Coolant for a lathe tool leaves a swivelling fitting on the tool holder, and this part carries it to the cutter. Datum: the seat inside the fitting, where the part begins; y points out along the tool, z up, sizes in mm.

- Fitting: for 6 mm tube, with cutting ring and union nut. It points along x, tilted up by 16°. The nut covers the first 14, which must be straight.
- Tool axis: parallel to y, at x = 13, z = -60.
- The holder's nose, 55 across, turns about that axis and ends at y = 24.5.
- The jet should head for the cutter in front of the nose. The setter corrects the aim by hand for each tool, without heat.
- Coolant at 20 bar, through a 4 mm passage upstream.
- 200 a year.

Because the setter re-aims it by hand, the material has to be soft: annealed copper tube, 6 mm with a 1 mm wall. The 4 mm bore matches the passage before it, and 20 bar puts only 2 × 4 / (2 × 1) = 4 MPa in the wall.

The tube is cut, deburred and bent twice. It leaves the fitting straight for 22 mm, enough for nut and cutting ring. The first bend carries it outward past the nose, and the second turns it back towards the tool. Both have a 15 mm radius, 2.5 times the diameter, so the tube does not flatten.

The tip stands 22 mm in front of the nose and about 35 mm from the tool's axis, clear of the turning parts. As bent, the jet passes about 13 mm from the axis; swivelling and a little hand bending bring it onto the cutter.

The part in FreeCAD (millimetres):

```python
"""Nozzle tube."""

import math

import FreeCAD as App
import Part
from FreeCAD import Vector

BANJO_TILT = 16
TUBE_D, TUBE_WALL, TUBE_R, TUBE_LEG = 6, 1, 15, 31
TUBE_AIM = [(60, 26, -16.5), (34, 46.5, -32)]  # second bend and tip, from the tube's seat
TILT = App.Rotation(Vector(0, 1, 0), -BANJO_TILT).multVec(Vector(1, 0, 0))
TUBE_CORNERS = [Vector(), TILT * TUBE_LEG, *[Vector(*p) for p in TUBE_AIM]]

# centre line: straight legs joined by tangent arcs
edges = []
start = TUBE_CORNERS[0]
for before, corner, after in zip(TUBE_CORNERS, TUBE_CORNERS[1:], TUBE_CORNERS[2:]):
    u = (before - corner).normalize()
    v = (after - corner).normalize()
    half = u.getAngle(v) / 2
    setback = TUBE_R / math.tan(half)
    bend_start = corner + u * setback
    bend_mid = corner + (u + v).normalize() * (TUBE_R / math.sin(half) - TUBE_R)
    bend_end = corner + v * setback
    edges.append(Part.LineSegment(start, bend_start).toShape())
    edges.append(Part.Arc(bend_start, bend_mid, bend_end).toShape())
    start = bend_end
edges.append(Part.LineSegment(start, TUBE_CORNERS[-1]).toShape())
path = Part.Wire(edges)


def pipe(radius):
    """Solid round bar along the centre line."""
    profile = Part.Wire(Part.Circle(Vector(), TILT, radius).toShape())
    return path.makePipeShell([profile], True, False)


tube = pipe(TUBE_D / 2).cut(pipe(TUBE_D / 2 - TUBE_WALL))

result = tube
Part.show(result)
```
